A small generator on the end of an alternator's shaft powers the voltage regulator. Its fixed winding needs a magnetic core round a turning magnet. All sizes are in mm, diameters about the shaft's axis.

- The magnet is 140 across and 30 long, has eight poles and turns at 1,500 rpm.
- The core sits in an aluminium housing with a bore of 220, tight enough not to turn or rattle. A shoulder with an opening of 208 stops it on one side, and a ring with an opening of 204 clamps it on the other.
- The winding has three phases, of round wire 1.4 thick. It needs about 135 mm² in each slot, inside a lining of 0.3, and a wedge 2 thick must keep it from the magnet.
- Cooling air enters at 5 to 40 °C.
- 60 sets are built a year, with one core each.

Eight poles at 25 turns a second give 100 Hz. In solid iron that changing field would drive large eddy currents, so the core is a stack of 60 stamped sheets, each 0.5 thick, interlocked to a length of 30 to match the magnet.

I give each phase one slot per pole, 24 in all. Each slot is 8.6 wide. Inside the lining and under the wedge, that leaves 8 x 17 = 136 mm² for copper.

A mouth of 3 lets the 1.4 wire in, and the lips beside it, 2 thick, hold the wedge. The bore of 142 leaves an air gap of 1 round the magnet.

Behind the slots, 17.7 of iron remains to lead the flux from pole to pole. The shoulder and the clamping ring bear on this part, clear of the winding.

The outside is ground after stacking to 220.09, a press fit of 0.09. About 40 K of warming ends it, as aluminium grows more, and the clamping ring must then hold the core.

CAD program (FreeCAD, mm):

```python
"""Pilot core."""

import math
import FreeCAD as App
import Part
from FreeCAD import Vector

SHRINK = 0.09
PILOT_SLOTS = 24
PILOT_COPPER = (92, 75)
COPPER_W = 8
SMALL_LINER_T, SMALL_WEDGE_T, SLOT_MOUTH = 0.3, 2, 3
PILOT_L = 30
PILOT_D = 220
PILOT_BORE = 142
X = Vector(1, 0, 0)


def rounds(a, b, d, bore):
    base = Vector(a, 0, 0)
    outer = Part.makeCylinder(d / 2, b - a, base, X)
    return outer.cut(Part.makeCylinder(bore / 2, b - a, base, X))


def spokes(a, b, r0, r1, w, count):
    """Radial ribs or slots, evenly round the axis."""
    spoke = Part.makeBox(b - a, r1 - r0, w, Vector(a, r0, -w / 2))
    return [spoke.rotated(Vector(0, 0, 0), X, i * 360 / count) for i in range(count)]


def lined(copper):
    """A slot's radii at its floor and under its lips, from those of its copper."""
    floor, top = copper
    way = math.copysign(1, top - floor)
    return floor - way * SMALL_LINER_T, top + way * SMALL_WEDGE_T


def half_closed_slots(body, length, copper, count):
    floor, lips = lined(copper)
    r0, r1 = sorted((floor, lips))
    body = body.cut(spokes(-length, length, r0, r1, COPPER_W + 2 * SMALL_LINER_T, count))
    return body.cut(spokes(-length, length, lips - 5, lips + 5, SLOT_MOUTH, count))


stock = 0

part = rounds(-PILOT_L / 2, PILOT_L / 2, PILOT_D + SHRINK + stock, PILOT_BORE)
part = half_closed_slots(part, PILOT_L, PILOT_COPPER, PILOT_SLOTS)

result = part.removeSplitter()
Part.show(result)
```
